- Frames the control hatch and stop button on top of a robotic mower. Weather and dirt; the open hatch will be knocked.
- Datum: ground under the drive axle; x left, y tailward, z up, mm.
- Stands on the cover's floor, z 191; seven 2.9 screws from below: (0,−111), (±66,−20), (±67,145), (±60,219). The floor is open within x ±58 from y −61 to 192, narrowing forward to ±24 at y −101; lugs and stops hang through it. Its foot meets the cover within x ±78, y −122 to 255, at z 195 to 208.
- Hatch: up to 109 wide, y −95 to 183, edge 6.5 deep, from y 55 on growing to nearly 10 beside the hinge, top arched R500 across and z 215 to 217.6 along most of its length. It turns on 4 mm pins at y 160, z 193.5, and opens 97°. Its hinge tails, x ±49 to ±52, then press upward at y 136 to 142, z 182 to 186.
- Stop button: panel 105 wide at y 185, 93 at y 260; 3 mm pins at y 197, z 196. Keepers on the cover, at x ±58.8 for the hatch pins and ±56.6 for the stop pins, hold the pins in.
- 40,000 a year.

Two hinged parts need one frame that fixes both axes, so pin holes, openings and screw bosses all belong to a single ASA moulding with a 2.4 mm wall.

The outside slopes up from the cover to the hatch's arched edge. Inside that edge the wall turns down 6.5 mm and ends in a ledge, 3 mm wide at the front, on which the shut hatch rests. The gap round the hatch is 0.8 mm at the ledge and widens with the draft to 1.1 mm at the top.

Lugs 3 mm thick hang down each side for the hatch pins. Side cores form the pin holes on one common line per axis.

The open hatch is a long lever, and its short hinge tails push hard on their stops. Each stop is a block on the lug, backed by a gusset that runs about 60 mm forward under the top wall.

Low studs cover the slope, largest at the nose and smaller along the sides. They are decoration.

The part in FreeCAD (millimetres):

```python
"""Hatch surround."""

import math
import FreeCAD as App
import Part
from FreeCAD import Vector

HATCH_PIVOT, HATCH_OPEN = (160, 193.5), 97      # y, z
STOP_PIVOT = (197, 196)
TRIM_WALL = 2.4
STATIONS = 48
SURROUND_FOOT = ((0, -122), (27, -118), (60, -94), (76, -45), (78, 20), (78, 90), (76, 160), (72, 200), (60, 233), (30, 251), (0, 255))
SURROUND_TOP = ((0, -102), (20, -98), (45, -77), (56, -35), (59, 30), (60, 100), (59, 165), (57, 200), (50, 229), (26, 244), (0, 248))
HATCH_EDGE = ((0, -95), (19, -91), (40, -71), (51, -30), (54, 35), (54.5, 95), (53.2, 150), (53, 178), (51, 200), (44, 223), (23, 237), (0, 241))
FOOT_HEIGHT = ((-124, 195), (-106, 198), (-85, 201), (-50, 205), (0, 207.5), (60, 208.5), (130, 207), (215, 201.5), (256, 198))
TRAY_Z = 191
CROWN, CROWN_R = ((-130, 210.5), (-60, 215), (40, 217.6), (125, 216), (188, 211.3), (275, 201.5)), 500
HATCH_GAP = 0.8
HATCH_LIP = 6.5
HATCH_CHEEK = ((-30, 20), (-24, 8), (-6, -5), (3, -8), (14, -22), (18.5, -22), (20, 20))    # from the pivot
HATCH_STOP = (-28, -17.5, -10.2, -5.6)          # its front, rear, underside and top, from the pivot
PANEL = ((52.7, 184.6), (49.5, 222), (46.5, 260))
SURROUND_SCREWS = ((0, -111), (66, -20), (-66, -20), (67, 145), (-67, 145), (60, 219), (-60, 219))
SMALL = (2.9, 2.3, 3.3, 6.4)
HATCH_PIN = (4, 20, 38.4)
STOP_PIN = (3, 8, 48.2)
PIN_PLAY = 0.2


def tan(degrees):
    return math.tan(math.radians(degrees))


def lookup(rows, s):
    """The values of a table at s, on a smooth curve that never overshoots its rows."""
    s = min(max(s, rows[0][0]), rows[-1][0])
    k = max(i for i in range(len(rows) - 1) if rows[i][0] <= s)
    h = rows[k + 1][0] - rows[k][0]
    t, values = (s - rows[k][0]) / h, []
    for c in range(1, len(rows[0])):
        p, q, r = ((rows[i + 1][c] - rows[i][c]) / (rows[i + 1][0] - rows[i][0]) for i in (max(k - 1, 0), k, min(k + 1, len(rows) - 2)))
        m, n = (2 * u * q / (u + q) if u * q > 0 else 0 for u in (p, r))
        values.append((1 + 2 * t) * (1 - t) ** 2 * rows[k][c] + t * (1 - t) ** 2 * h * m + t * t * (3 - 2 * t) * rows[k + 1][c] + t * t * (t - 1) * h * n)
    return values if len(values) > 1 else values[0]


def spline(points, start, end, knots):
    """The cubic spline that passes the points at the knots, with the given derivatives at its ends."""
    n = len(points) - 1
    h = [0.0] + [b - a for a, b in zip(knots, knots[1:])] + [0.0]
    rows = [(points[0] + start * (h[1] / 3), 0.0)]
    for k in range(1, n):
        width = h[k] + h[k + 1]
        before = h[k + 1] ** 2 / (width * (h[k - 1] + width))
        after = h[k] ** 2 / (width * (width + h[k + 2]))
        pole, share = rows[-1]
        pivot = 1 - before - after - before * share
        rows.append(((points[k] - pole * before) * (1 / pivot), after / pivot))
    poles = [points[n], points[n] - end * (h[n] / 3)]
    for pole, share in rows[:0:-1]:
        poles.append(pole - poles[-1] * share)
    poles += [rows[0][0], points[0]]
    curve = Part.BSplineCurve()
    curve.buildFromPolesMultsKnots(poles[::-1], [4] + [1] * (n - 1) + [4], knots, False, 3)
    return curve


def half_curve(outline):
    points = [Vector(x, y, 0) for x, y in outline]
    knots = [0.0]
    for a, b in zip(points, points[1:]):
        knots.append(knots[-1] + (b - a).Length)
    return spline(points, Vector(1, 0, 0), Vector(-1, 0, 0), knots)


foot_curve, top_curve, hatch_curve = [half_curve(outline) for outline in (SURROUND_FOOT, SURROUND_TOP, HATCH_EDGE)]
crown_line = Part.BSplineCurve()
crown_line.interpolate([Vector(0, y, z) for y, z in CROWN])


def station(curve, t):
    p, way = curve.getD1(curve.parameterAtDistance(t * curve.length(), curve.FirstParameter))
    return p, way.normalize()


def spot(curve, t, out=0.0, z=0.0):
    """The point at the fraction t of a half outline, moved outward; z is a height or a function of x and y."""
    p, way = station(curve, t)
    x, y = p.x + out * way.y, p.y - out * way.x
    return Vector(x, y, z(x, y) if callable(z) else z)


def ring(point, count=STATIONS):
    """A closed, symmetric curve through point(t), nose to tail and back."""
    left = [point(k / count) for k in range(count + 1)]
    left[0].x = left[-1].x = 0.0
    right = [Vector(-p.x, p.y, p.z) for p in left[::-1]]
    knots = [float(k) for k in range(count + 1)]
    return Part.Wire([spline(h, Vector(h[1].x - h[0].x, 0, 0), Vector(h[-1].x - h[-2].x, 0, 0), knots).toShape() for h in (left, right)])


def level(curve, out, z, count=STATIONS):
    return ring(lambda t: spot(curve, t, out, z), count)


def skin(*bands, closed=False):
    """A solid lofted through rings. Each band runs on from the last ring of the one before, with a crease between them."""
    faces, last = [], []
    for band in bands:
        rings = last + (band if isinstance(band, list) else [band])
        if len(rings) > 1:
            faces += Part.makeLoft(rings, False, len(rings) == 2, False, 8).Faces
        last = rings[-1:]
    faces += Part.makeLoft([last[0], bands[0]], False, True).Faces if closed else [Part.Face(bands[0]), Part.Face(last[0])]
    sewn = Part.makeCompound(faces)
    sewn.sewShape()
    return Part.Solid(Part.Shell(sewn.Faces))


def mirrored(half):
    return [*half, *((-a, b) for a, b in half[::-1] if a)]


def polygon(points):
    return Part.makePolygon([*points, points[0]])


def across(points, x=(-220, 220)):
    """A side outline (y, z) drawn across the mower."""
    return Part.Face(polygon([Vector(x[0], y, z) for y, z in points])).extrude(Vector(x[1] - x[0], 0, 0))


def lengthwise(points, y0, y1):
    """An end outline (x, z) drawn along the mower."""
    return Part.Face(polygon([Vector(x, y0, z) for x, z in points])).extrude(Vector(0, y1 - y0, 0))


def profile(points, z, grow=0.0):
    """A counterclockwise polygon at the height z; grow moves its sides outward."""
    p = [Vector(x, y, z) for x, y in points]
    corners = []
    for a, b, c in zip(p[-1:] + p[:-1], p, p[1:] + p[:1]):
        u, v = (b - a).normalize(), (c - b).normalize()
        corners.append(b + (u + v).cross(Vector(0, 0, 1)) * (grow / (1 + u.dot(v))))
    return polygon(corners)


def upright(points, z0, z1, draft, grow=0.0):
    """A plan outline drawn from z0 to z1, narrowing by its draft."""
    return Part.makeLoft([profile(points, z0, grow), profile(points, z1, grow - abs(z1 - z0) * tan(draft))], True, True)


def oblong(x0, x1, y0, y1):
    return (x0, y0), (x1, y0), (x1, y1), (x0, y1)


def block(x0, x1, y0, y1, z0, z1):
    return Part.makeBox(x1 - x0, y1 - y0, z1 - z0, Vector(x0, y0, z0))


def peg(at, d, long, draft):
    """A round boss or hole that is d across at its start and narrows by its draft."""
    return Part.makeCone(d / 2, d / 2 - long * tan(draft), long, Vector(*at))


def dome(at, normal, d, high):
    """A low dome that stands out of a face, d across."""
    r = (d * d / 4 + high * high) / (2 * high)
    ball = Part.makeSphere(r)
    ball.rotate(Vector(0, 0, 0), Vector(0, 1, 0), 90)       # turns the seam to the underside
    ball.translate(Vector(0, 0, high - r))
    cap = ball.common(block(-d, d, -d, d, -0.5, d))
    return cap.transformed(App.Placement(at, App.Rotation(Vector(0, 0, 1), normal)).toMatrix())


def both(shape):
    return [shape, shape.mirror(Vector(0, 0, 0), Vector(1, 0, 0))]


def roof_z(solid, x, y):
    """Where a line from above first meets a solid."""
    line = Part.makeLine(Vector(x, y, 230), Vector(x, y, TRAY_Z))
    return max(v.Z for v in line.common(solid).Vertexes)


def foot_z(x, y):
    return lookup(FOOT_HEIGHT, y)


def crown_z(x, y):
    return station(crown_line, (y - CROWN[0][0]) / (CROWN[-1][0] - CROWN[0][0]))[0].z - x * x / (2 * CROWN_R)


def crown(deep=0.0, half=90):
    """All that lies that deep under the arched top of hatch and surround."""
    sections = []
    for k in range(10):
        y = CROWN[0][0] + (CROWN[-1][0] - CROWN[0][0]) * k / 9
        arch = [Vector(x, y, crown_z(x, y) - deep) for x in (-half, 0, half)]
        base = [Vector(x, y, 150 - deep) for x in (half, -half)]
        sections.append(Part.Wire([Part.Arc(*arch).toShape(), *(Part.makeLine(a, b) for a, b in zip([arch[2], *base], [*base, arch[0]]))]))
    return Part.makeLoft(sections, True, False, False, 8)


def slope(t, r, deep=0.0):
    """The surround's studded slope, from its foot (r = 0) to its top edge (r = 1)."""
    a, b = spot(foot_curve, t, -0.3, lambda x, y: foot_z(x, y) + 0.4), spot(top_curve, t, 0, crown_z)
    way = b - a
    return a + way * r - Vector(0, 0, deep * way.Length / math.hypot(way.x, way.y))


def console(inset=0.0):
    """The surround's outside, filled, and carried on down to z 178."""
    foot = ring(lambda t: slope(t, inset / (spot(foot_curve, t) - spot(top_curve, t)).Length, inset), 32)
    return skin(level(foot_curve, 0.1 - inset * 0.9, 178 - inset, 32), foot, ring(lambda t: slope(t, 1.25, inset), 32), level(top_curve, -7, 230, 32)).common(crown(inset))


def top(deep):
    return lambda x, y: crown_z(x, y) - deep


def surround_section():
    """Rings of the surround's upper face, from the foot of its slope to the edge of the hatch's ledge."""
    ledge = lambda t: lookup(((0, 3), (40, 0.3)), spot(hatch_curve, t).y)
    brow = lambda t: slope(t, 1) + (spot(hatch_curve, t, HATCH_GAP, top(0)) - slope(t, 1)).normalize() * 1.6
    return [ring(lambda t: slope(t, 0)), ring(lambda t: slope(t, 0.92)), [ring(lambda t: (slope(t, 0.92) + brow(t)) * 0.25 + slope(t, 1) * 0.5), ring(brow)],
            level(hatch_curve, HATCH_GAP, top(0)), level(hatch_curve, HATCH_GAP - 0.15, top(HATCH_LIP)),
            ring(lambda t: spot(hatch_curve, t, HATCH_GAP - 0.15 - ledge(t), top(HATCH_LIP)))]


def panel_opening():
    return upright(mirrored(PANEL), 195, 230, draft=-0.8, grow=HATCH_GAP - 0.15)


def hatch_swung(shape):
    return shape.rotated(Vector(0, *HATCH_PIVOT), Vector(1, 0, 0), -HATCH_OPEN)


def hatch_cheek(x0, x1):
    y, z = HATCH_PIVOT
    return across([(y + u, z + w) for u, w in HATCH_CHEEK], x=(x0, x1))


upper = surround_section()
lower = [upper[-1].translated(Vector(0, 0, -TRIM_WALL)), level(hatch_curve, HATCH_GAP + 2, top(HATCH_LIP + TRIM_WALL)), level(hatch_curve, HATCH_GAP + 2.2, top(TRIM_WALL)),
         ring(lambda t: slope(t, 0.92, TRIM_WALL)), ring(lambda t: slope(t, 0.1, TRIM_WALL)), ring(lambda t: slope(t, 0, 0) - Vector(0, 0, 2))]
surround = skin(*upper, *lower, closed=True)
surround = surround.cut([panel_opening(), block(-52.6, 52.6, 208, 221, TRAY_Z, 203.2)])

# Hinge lugs, the stop of the open hatch, and screw bosses
under_crown, inside = crown(TRIM_WALL / 2), console(TRIM_WALL / 2)
y, z = HATCH_PIVOT
front, rear, low, high = (a + b for a, b in zip(HATCH_STOP, (y, y, z, z)))
lug = upright(oblong(54.3, 57.3, front - 3, y + 9), 214, low, draft=0.55).common(under_crown)
stop = lengthwise(((49.3, low), (55.5, low), (55.5, high), (49.4, high)), front, rear).cut(hatch_swung(hatch_cheek(40, 60)))
rib = lengthwise(((53.4, low), (55.8, low), (55.8, 205.3), (53.62, 205.3)), front, rear)
screw_x, screw_y = SURROUND_SCREWS[3]
tie = upright(oblong(56, screw_x - 2, screw_y - 0.9, screw_y + 0.9), 214, TRAY_Z + 0.5, draft=0.6).common(inside)
gusset = upright(oblong(55.5, 57.9, front - 60, front), 214, TRAY_Z - 3, draft=0.55)
gusset = gusset.common(across(((front - 58, 206), (front - 8, TRAY_Z - 2), (front + 1, TRAY_Z - 2), (front + 1, 215), (front - 58, 215)))).common(under_crown)
stop_lug = upright(oblong(53.1, 56.1, STOP_PIVOT[0] - 6, STOP_PIVOT[0] + 6), 206.2, STOP_PIVOT[1] - 3.5, draft=0.6)
surround = surround.fuse(both(lug) + both(gusset) + both(stop) + both(rib) + both(tie) + both(stop_lug)).removeSplitter()
roofs = [roof_z(surround, x + 0.01, y) for x, y in SURROUND_SCREWS]
surround = surround.fuse([peg((x, y, TRAY_Z), SMALL[3], 30, draft=-0.6).common(inside) for x, y in SURROUND_SCREWS])
surround = surround.cut([peg((x, y, TRAY_Z), SMALL[1], roof - TRAY_Z - 2.6, draft=0.6) for (x, y), roof in zip(SURROUND_SCREWS, roofs)])
surround = surround.cut([Part.makeCylinder((pin[0] + PIN_PLAY) / 2, 120, Vector(-60, *pivot), Vector(1, 0, 0)) for pivot, pin in ((HATCH_PIVOT, HATCH_PIN), (STOP_PIVOT, STOP_PIN))])

# Studs, largest at the nose and fading out along the sides.
studs = []
for column in range(40):
    t, d = (column + 0.5) * 0.0146, max(4.4 - 0.1 * column, 1.5)
    for r in ((0.2, 0.48, 0.76), (0.34, 0.62))[column % 2] if column < 17 else ((0.28, 0.72), (0.5,))[column % 2]:
        at = slope(t, r)
        normal = (slope(t + 0.004, r) - slope(max(t - 0.004, 0), r)).cross(slope(t, 1) - slope(t, 0)).normalize()
        studs += [dome(Vector(s * at.x, at.y, at.z), Vector(s * normal.x, normal.y, normal.z), d, d / 5) for s in (1, -1)]
surround = surround.fuse(studs)

result = surround
Part.show(result)
```
